This is the fixed magnet of a spring-applied holding brake inside a servo motor. Energised, it must pull a steel armature off the brake disc against six springs of 124 N each. Heights are from the end bracket's face.

- Bracket: a 52 mm bore to centre on, free for 3 mm before the shaft's bearing begins, and three M4 threads 39 mm from the axis at 0°, 120° and 240°.
- Armature: 90 mm across with a 33 mm bore. Its face comes to rest at 22 mm.
- Coil: a potted ring, 66.7 outside, 50.3 inside, 15 long. Two leads, 1.8 mm thick, leave radially at the 90° side, at a height of 17 mm and 9 mm to each side of the middle, and go in with the coil. An insulating bush, 3 mm across, is then pushed over each lead into its hole.
- Springs: 8 mm across, 16.5 free, 13.2 long when fitted with the armature 0.2 mm off.
- Three spacer sleeves, 8 mm across, stand on the pole face at 60°, 180° and 300°, 39 mm from the axis, each with an M4 screw.
- A 29.6 mm shaft turns inside; the housing's bore is 104.
- 3,000 a year.

The body is a magnetic circuit first, so it is mild steel, turned from tube and zinc plated. The outside is 90 mm to match the armature, the bore 32 to clear the shaft.

A groove from 50 to 67 mm across, 15.5 deep, takes the coil and leaves two ring poles. Beating 6·124 = 744 N needs about 1.1 T in the inner pole, far from saturation. The web behind the groove is 6.5 mm thick: π·50·6.5 = 1021 mm² against 1159 mm² in the inner pole, so it runs at about 1.2 T, which mild steel still carries easily.

Springs, screws and sleeves share the 39 mm radius, 30° apart. The spring pockets are 13 mm deep, which with the 0.2 gap gives the fitted length of 13.2. They leave 1.3 mm of wall to the groove. The mounting screws' heads sink 5 mm, below the pole face. Slits 2 mm wide run from the face to the lead holes, so the coil drops in with its leads attached. A 2.2 mm spigot centres the body in the bracket.

CAD program (build123d, mm):

```python
"""Brake body.

z = 0 is the bracket's face, and +y is the 90° side. Names that end in _Z are stations
from the motor's front flange, on which the bracket's face lies at -186.
"""

import math
from build123d import *

PITCH = {3: 0.5, 4: 0.7, 5: 0.8, 6: 1.0, 10: 1.5}  # ISO metric coarse
CLEARANCE = {3: 3.4, 4: 4.5, 5: 5.5, 6: 6.6, 8: 9.0, 10: 11.0}  # ISO 273 medium
PLAY = 0.03
LEAD_IN = 0.5  # chamfer on seats and spigots
FRAME_REAR_Z = -186
M4_SINK_D = 7.5
REAR_BEARING = (25, 52, 15)
BRAKE_D, BRAKE_BORE, BRAKE_L, BRAKE_SPIGOT_L = 90, 32, 22, 2.2
COIL_GROOVE_ID = 50
COIL_GROOVE_OD = 67
COIL_GROOVE_DEPTH = 15.5
BRAKE_R = 39  # circle of springs, sleeves and screws
MOUNT_ANGLES, SLEEVE_ANGLES, SPRING_ANGLES = range(0, 360, 120), range(60, 360, 120), range(30, 360, 60)
POCKET_D = 8.4
POCKET_DEPTH = 13
MOUNT_SINK_DEPTH = 5
BRAKE_LEAD_AT, BRAKE_LEAD_Z, BRAKE_LEAD_HOLE, LEAD_SLIT_W = 9, -169, 3.1, 2  # the leads go down the slits with the coil
POLE_Z = FRAME_REAR_Z + BRAKE_L
BASE_SPIGOT_BORE = 43


def polar(radius, angle):
    return radius * math.cos(math.radians(angle)), radius * math.sin(math.radians(angle))


def ring_of(radius, angles):
    return [polar(radius, angle) for angle in angles]


def upward(height):
    """A sketch plane that looks toward +y, the 90° side; its x runs along the shaft."""
    return Plane((0, height, 0), x_dir=(0, 0, 1), z_dir=(0, 1, 0))


def half_section(corners):
    """Half of a turned shape, from corners (diameter, z) or (diameter, z, chamfer or fillet, size)."""
    with BuildSketch(Plane.XZ) as section:
        with BuildLine():
            Polyline(*[(corner[0] / 2, corner[1]) for corner in corners], close=True)
        make_face()
        for d, z, *edge in corners:
            if edge:
                edge[0](section.vertices().sort_by_distance((d / 2, z, 0))[0], edge[1])
    return section.sketch


def drill_depth(m, thread):
    return thread + 2 * PITCH[m]


def tapped(m, thread):
    """A blind tapped hole, from z = 0 down, with its tap drill's point."""
    core, depth = m - PITCH[m], drill_depth(m, thread)
    with BuildPart() as hole:
        revolve(half_section([(0, 0), (m, 0), (m, -thread), (core, -thread), (core, -depth), (0, -depth - core / 2 * math.tan(math.radians(20)))]), Axis.Z)
    return hole.part


def groove_section(root, start, end, mouth):
    return half_section([(root, start), (root, end), (mouth, end), (mouth, start)])


BRAKE_BODY = [(BRAKE_BORE, 0, chamfer, 0.3), (BASE_SPIGOT_BORE, 0), (BASE_SPIGOT_BORE, -BRAKE_SPIGOT_L), (REAR_BEARING[1] - PLAY, -BRAKE_SPIGOT_L, chamfer, LEAD_IN), (REAR_BEARING[1] - PLAY, 0), (BRAKE_D, 0, chamfer, LEAD_IN),
              (BRAKE_D, BRAKE_L, chamfer, 0.3), (BRAKE_BORE, BRAKE_L, chamfer, 0.3)]
SLEEVE_THREAD = 9

with BuildPart() as body:
    revolve(half_section(BRAKE_BODY), Axis.Z)
    revolve(groove_section(COIL_GROOVE_ID, BRAKE_L - COIL_GROOVE_DEPTH, BRAKE_L, COIL_GROOVE_OD), Axis.Z, mode=Mode.SUBTRACT)
    with Locations((0, 0, BRAKE_L)):
        with Locations(*ring_of(BRAKE_R, SPRING_ANGLES)):
            Hole(POCKET_D / 2, POCKET_DEPTH)
        with Locations(*ring_of(BRAKE_R, MOUNT_ANGLES)):
            CounterBoreHole(CLEARANCE[4] / 2, M4_SINK_D / 2, MOUNT_SINK_DEPTH)
        with Locations(*ring_of(BRAKE_R, SLEEVE_ANGLES)):
            add(tapped(4, SLEEVE_THREAD), mode=Mode.SUBTRACT)
    with BuildSketch(upward(BRAKE_D / 2)):  # the coil's two leads
        with Locations(*[(BRAKE_LEAD_Z - FRAME_REAR_Z, side * BRAKE_LEAD_AT) for side in (-1, 1)]):
            Circle(BRAKE_LEAD_HOLE / 2)
            Rectangle(POLE_Z - BRAKE_LEAD_Z, LEAD_SLIT_W, align=(Align.MIN, Align.CENTER))
    extrude(amount=-(BRAKE_D - COIL_GROOVE_ID) / 2 + 4, mode=Mode.SUBTRACT)

result = body.part
```
